Two handles turn the spray sleeve of a firefighting nozzle, and each needs a core that fixes its rubber grip to the sleeve. The seat is a flat, 17 mm across and 54 mm from the nozzle's axis, with an M12 × 1 hole through it. The hole opens at 45 mm radius onto a barrel that slides past, so nothing may reach it. The grip covers 64 to 137 mm from the axis; its 15.2 mm blind bore ends at 131 mm and must not slip off or spin. A hand can push sideways with 180 N, at worst on the grip's end. It is used wet and outdoors, and the yearly need is 1,000.

A 180 N push, 83 mm out from the seat, bends the root with 15 N·m. The narrowest section is the 10.6 mm thread undercut: 15,000 / 117 = 128 MPa. Stainless 303 carries that at a little over half its yield, needs no coating and turns well from bar.

The rod is 16 mm thick, 0.8 mm over the grip's bore, so the rubber clamps it. Three grooves, 4 mm wide and 0.75 mm deep, let the rubber sink in and hold it lengthwise.

The shoulder is drawn up to the flat, and the undercut lets it seat fully. The stud is 8.5 mm long in a 9 mm hole, which keeps it 0.5 mm off the moving barrel. Two flats, 13 mm apart over the last 8 mm, take a spanner before the grip goes on.

The model, in OpenSCAD:

```openscad
// Handle rod. It points outward along z; z = 0 is the shoulder, on the flat 54 mm from the nozzle's axis.

$fn = 96;
eps = 0.01;

ROD_D = 16;
ROD_L = 77;
ROD_THREAD = [12, 1];
ROD_STUD = 8.5;
ROD_RELIEF = [ROD_THREAD[0] - 1.4, -1.6, 0];
ROD_FLATS = [13, ROD_L - 8, ROD_L];
ROD_RINGS = [for (z = [40, 49, 58]) [ROD_D - 1.5, z, z + 4]];  // the grip sinks into these grooves

// Half profile of a groove: x is the radius, y the height
module band(d1, d2, z1, z2) {
    translate([d2 / 2, z1])
        square([(d1 - d2) / 2 + eps, z2 - z1]);
}

module spanner_flats(across, z1, z2) {
    for (x = [across, -across])
        translate([x - across / 2, -across / 2, z1])
            cube([across, across, z2 - z1 + eps]);
}

// Half profile of the stud and the rod, with their chamfers
module blank() {
    stud_r = ROD_THREAD[0] / 2;
    rod_r = ROD_D / 2;
    polygon([
        [0, -ROD_STUD],
        [stud_r - 0.7, -ROD_STUD],
        [stud_r, -ROD_STUD + 0.7],
        [stud_r, 0],
        [rod_r - 0.3, 0],
        [rod_r, 0.3],
        [rod_r, ROD_L - 1.5],
        [rod_r - 1.5, ROD_L],
        [0, ROD_L]
    ]);
}

module rod() {
    difference() {
        rotate_extrude()
            difference() {
                blank();
                for (groove = concat([ROD_RELIEF], ROD_RINGS))
                    band(ROD_D, groove[0], groove[1], groove[2]);
            }
        spanner_flats(ROD_FLATS[0], ROD_FLATS[1], ROD_FLATS[2]);
    }
}

rod();
```
